A microscope user sets an upper focus limit by hand-tightening a collar on a fixed sleeve with an M20 x 1 external thread. From the sleeve's shoulder, the thread runs from 1.5 to 5.7 mm. A keyed steel washer, 26 mm across, has its near face at 6.1 mm; pressing on it clamps the limit ring behind. Backed off, the collar must stop at the shoulder, well within one turn. The limit ring is 46 mm across from 7.1 mm on, a turning hub is 50 mm across from 11.8 mm, and a knob begins at 16.7 mm. The stand's wall lies 1.3 mm behind the shoulder. Fingers apply about 0.5 N m. Quantity: 1,000 a year.

The collar works between two faces 6.1 mm apart. Its threaded hub is 5.65 mm long, which leaves 0.45 mm of play: 162° of turn from open to clamped at 1 mm pitch.

Fingers need a larger diameter than the thread, so a 2.8 mm disc carries a rim 60 mm across, with 14 shallow flutes. The rim reaches forward over the limit ring and hub, clearing the hub by 2 mm all round, and ends before the knob.

With friction of 0.2, 0.5 N m gives only about 100 N of clamping, which moulded ABS threads carry. Injection moulding forms rim, flutes and thread in one shot, with the thread on an unscrewing core. Rim and hub are drafted, and the rim is 3 mm thick. A lug 4 mm wide and 10 mm long stands 8.5 mm out from the rim, so that one finger can push the collar round.

CAD program (build123d, mm):

```python
"""Lock collar. z runs outward along the shaft from the stand's middle: the sleeve's shoulder lies at z = 56.3, and the collar is drawn 0.2 off it."""

from build123d import *

RING_AT = 56.5
LIMIT_AT = 63.4
CUT = Mode.SUBTRACT
FOOT = (Align.CENTER, Align.CENTER, Align.MIN)


def turn(*outline, edge=0.3, mode=Mode.ADD):
    """Revolves an outline of (diameter, z), with its outside corners broken."""
    points = [Vector(d / 2, z) for d, z in outline]
    way = sum(a.cross(b).Z for a, b in zip(points, points[1:] + points[:1]))
    broken = []
    for a, b, c in zip(points[-1:] + points, points, points[1:] + points[:1]):
        u, v = a - b, c - b
        sharp = edge and b.X and v.cross(u).Z * way > 0 and u.get_angle(v) < 100 and min(u.length, v.length) > 2.5 * edge
        broken += [b + u.normalized() * edge, b + v.normalized() * edge] if sharp else [b]
    with BuildSketch(Plane.XZ) as s:
        Polygon(*(broken if way > 0 else broken[::-1]), align=None)
    revolve(s.sketch, Axis.Z, mode=mode)


def focus_ring(hub_end):
    """A fluted ring with an M20 x 1 hub, inside the builder that calls it."""
    turn((20, RING_AT), (58.5, RING_AT), (59.2, RING_AT + 1), (60, 71), (54, 71), (53.4, RING_AT + 2.8), (26.4, RING_AT + 2.8), (26, hub_end), (20, hub_end), edge=0)
    with PolarLocations(43.9, 14):
        with Locations((0, 0, RING_AT)):
            Cone(15.2, 14.6, 71 - RING_AT, align=FOOT, mode=CUT)


with BuildPart() as p:
    focus_ring(LIMIT_AT - 1.25)
    with BuildSketch(Plane.XY.offset(71)):
        with Locations((0, 33)):
            SlotOverall(11, 4, rotation=90)
    extrude(amount=-10, taper=2)

result = p.part
```
